Children may get hold of this remote control, so its coin cell must come out only by two movements made at the same time, as IEC 62368-1 asks. Design the part that holds the cell and closes the case. Datum: the cell's centre, x toward the case's far end, z from the case's underside.

- Cell: CR2032, 20 × 3.2, its minus side against the circuit board at z 6.
- Case end: outer face at x −19, inner face at −17.5. The opening runs from y −13.3 to 11.7 and up to z 6, and continues into the underside as far as x −13.75. The floor inside is at z 1.2.
- A fixed metal strap crosses under the cell from x 4 to 9, with its upper face at z 2.5 and its legs 23.6 apart. From it a 4 mm wide tongue runs toward the opening and presses the cell up with 1.5 N.
- No tools and no loose screws.

A drawer meets the rule well: one finger presses a latch aside while a nail pulls. Both are moulded in one piece of ABS.

A ring, Ø23 outside and 20.3 inside, surrounds the cell and draws it out. It passes between the strap's legs and above the strap. Two shelves, 1.2 mm thick, carry the cell at its sides. They leave 13 mm free in the middle for the contact tongue, and end at x 3.4, just before the strap.

The latch is an arm 1.4 mm thick with a 1 mm barb behind the case's end wall. A 1.4 mm gap beside it lets the barb come free. Over 11.35 mm of length that bends it by 1.5 × 1.4 × 1 / 11.35² = 1.6 %, which ABS bears for the odd cell change, at about 3 N. Its tip stands 0.8 mm out of the case for the finger.

The nail's groove is in the underside, so pulling and pressing are separate actions.

The part in CadQuery (millimetres):

```python
"""Cell door. A drawer that rings the cell and draws it out. It opens to two movements at once, as IEC 62368-1 asks:
the latch is pressed aside while a nail pulls in the groove underneath. The cell lies on two shelves, minus side up.
The origin is the middle of the case's underside, so the cell's centre, from which the brief measures, is at x = -24 here."""

import math
import cadquery as cq

REMOTE = (86, 34)
Z_REMOTE_BOARD = 6
CELL_AT, CELL_D, CELL_THICK = (-24, 0), 20, 3.2  # CR2032


def block(box, z0, z1):
    return cq.Workplane("XY", origin=(box[0], box[2], z0)).box(box[1] - box[0], box[3] - box[2], z1 - z0, centered=False)


def groove(box, z0, z1, r, draft):
    """A drafted pocket: it has the size of box at z0 and narrows toward z1."""
    less = (z1 - z0) * math.tan(math.radians(draft))
    length, width = box[1] - box[0], box[3] - box[2]
    mouth = cq.Sketch().rect(length, width).vertices().fillet(r)
    roof = cq.Sketch().rect(length - 2 * less, width - 2 * less).vertices().fillet(max(r - less, r / 4))
    return (
        cq.Workplane("XY", origin=((box[0] + box[1]) / 2, (box[2] + box[3]) / 2, z0))
        .placeSketch(mouth, roof.moved(cq.Location((0, 0, z1 - z0))))
        .loft(ruled=True)
    )


DOOR_HALF = 11.5
DOOR_GRIP = -37.8
DOOR_LEVEL = (Z_REMOTE_BOARD - 3, Z_REMOTE_BOARD - 0.15)
LATCH_OUT, LATCH_THICK, LATCH_ROOT, LATCH_CATCH, LATCH_BARB = -13.1, 1.4, -30, -41.35, 1
SHELF, SHELF_END, Z_SHELVES = 6.5, CELL_AT[0] + 3.4, (1.5, Z_REMOTE_BOARD - CELL_THICK - 0.1)

(low, high), end, ring = DOOR_LEVEL, -REMOTE[0] / 2, CELL_D / 2 + 0.15
latch_in, grip_side = LATCH_OUT + LATCH_THICK, LATCH_OUT + 2 * LATCH_THICK

door = (
    cq.Workplane("XY", origin=(0, 0, low))
    .polyline([(end, DOOR_HALF), (end, grip_side), (LATCH_ROOT, grip_side), (LATCH_ROOT, latch_in), (end - 0.8, latch_in), (end - 0.8, LATCH_OUT),
               (LATCH_CATCH, LATCH_OUT), (LATCH_CATCH, LATCH_OUT - LATCH_BARB), (LATCH_CATCH + 0.5, LATCH_OUT - LATCH_BARB), (LATCH_CATCH + 2.5, LATCH_OUT),
               (LATCH_ROOT + 2, LATCH_OUT), (CELL_AT[0], -DOOR_HALF), (CELL_AT[0], DOOR_HALF)])
    .close()
    .extrude(high - low)
)
door = door.union(cq.Workplane("XY", origin=(*CELL_AT, low)).circle(DOOR_HALF).extrude(high - low))
door = door.union(block((end, DOOR_GRIP, grip_side, DOOR_HALF), 0, low))
door = door.union(block((end - 0.8, end + 1.2, LATCH_OUT, latch_in), 1, low))
door = door.cut(groove((end + 1.6, DOOR_GRIP - 1.6, grip_side + 2, DOOR_HALF - 2), 0, high - 1.8, 0.5, 1))

shelf = (
    cq.Workplane("XY", origin=(0, 0, Z_SHELVES[0]))
    .polyline([(DOOR_GRIP, SHELF), (SHELF_END, SHELF), (SHELF_END, DOOR_HALF - 0.6), (CELL_AT[0], DOOR_HALF), (LATCH_ROOT, DOOR_HALF), (LATCH_ROOT, -grip_side), (DOOR_GRIP, -grip_side)])
    .close()
    .extrude(low - Z_SHELVES[0])
)
door = door.union(shelf).union(shelf.mirror("XZ"))
door = door.cut(cq.Workplane("XY", origin=(*CELL_AT, Z_SHELVES[1])).circle(ring).extrude(high - Z_SHELVES[1]))

result = door
```
